- Holds one motor driver upright on the lower deck of a small rail cart.
- Datum: deck top, directly below the driver's mounting face, at the driver's middle.
- Driver: 44 deep, 130 wide, 130 high, 0.65 kg. Its underside is 31 mm above the deck. The mounting face has four M4 threads, 9 deep, at ±35 mm across and 51 and 141 mm above the deck.
- Deck: 5 mm aluminium with two 5.5 mm holes, 22 mm from the mounting face on the driver's side, at ±30 mm across.
- The next deck is 190 mm above.
- Load: braking and turning push the driver with 0.7 of its weight, about 5 N at 96 mm height.
- Humid greenhouse air.
- 20 a year.

The driver needs a wall to screw to and a foot that reaches the deck's holes, so one bent angle does it. I laser-cut it from 4 mm 5052, which bends without cracking at a 5 mm inside radius, then tumble and powder-coat it against the damp.

The foot runs under the driver, where 31 mm is free, and takes no deck space behind it. It is 40 mm long, which leaves the screw heads clear of the bend. The foot is screwed down before the driver goes on.

The upright is 155 mm high, 14 mm past the upper screws, and 90 mm wide, 10 mm past the outer ones. Five newtons at 96 mm is 0.5 N·m, about 2 MPa at the bend, so 4 mm is well beyond what strength asks.

CAD program (CadQuery, mm):

```python
"""Driver stand.

x = 0 is the upright's back, 4 behind the driver's mounting face; x runs under the driver, z up from the deck.
"""

import cadquery as cq

THICK = (4, 5)
SHEET_CORNER = 3
DRIVER = (44, 130, 130)
DRIVER_LIFT = 31
DRIVER_HOLES, STAND_W, STAND_H, STAND_FOOT, STAND_HOLES = (70, 90), 90, 155, 40, (26, 60)
CLEAR = {3: 3.4, 4: 4.5, 5: 5.5, 6: 6.6, 8: 9}


def angle(foot, rise, width, sheet):
    """A bent angle with rounded ends."""
    t, r = sheet
    return (
        cq.Workplane("XZ")
        .polyline([(0, rise), (0, 0), (foot, 0), (foot, t), (t, t), (t, rise)])
        .close()
        .extrude(width / 2, both=True)
        .edges(cq.selectors.NearestToPointSelector((t, 0, t)))
        .fillet(r)
        .edges(cq.selectors.NearestToPointSelector((0, 0, 0)))
        .fillet(r + t)
        .edges("(|Z and >X) or (|X and >Z)")
        .fillet(SHEET_CORNER)
    )


def pair(first, pitch):
    return [(first, s * pitch / 2) for s in (-1, 1)]


foot_holes = (
    cq.Workplane("XY")
    .pushPoints(pair(*STAND_HOLES))
    .circle(CLEAR[5] / 2)
    .extrude(THICK[0])
)

driver_holes = (
    cq.Workplane("YZ", origin=(0, 0, DRIVER_LIFT + DRIVER[2] / 2))
    .rarray(*DRIVER_HOLES, 2, 2)
    .circle(CLEAR[4] / 2)
    .extrude(THICK[0])
)

result = angle(STAND_FOOT, STAND_H, STAND_W, THICK).cut(foot_holes).cut(driver_holes)
```
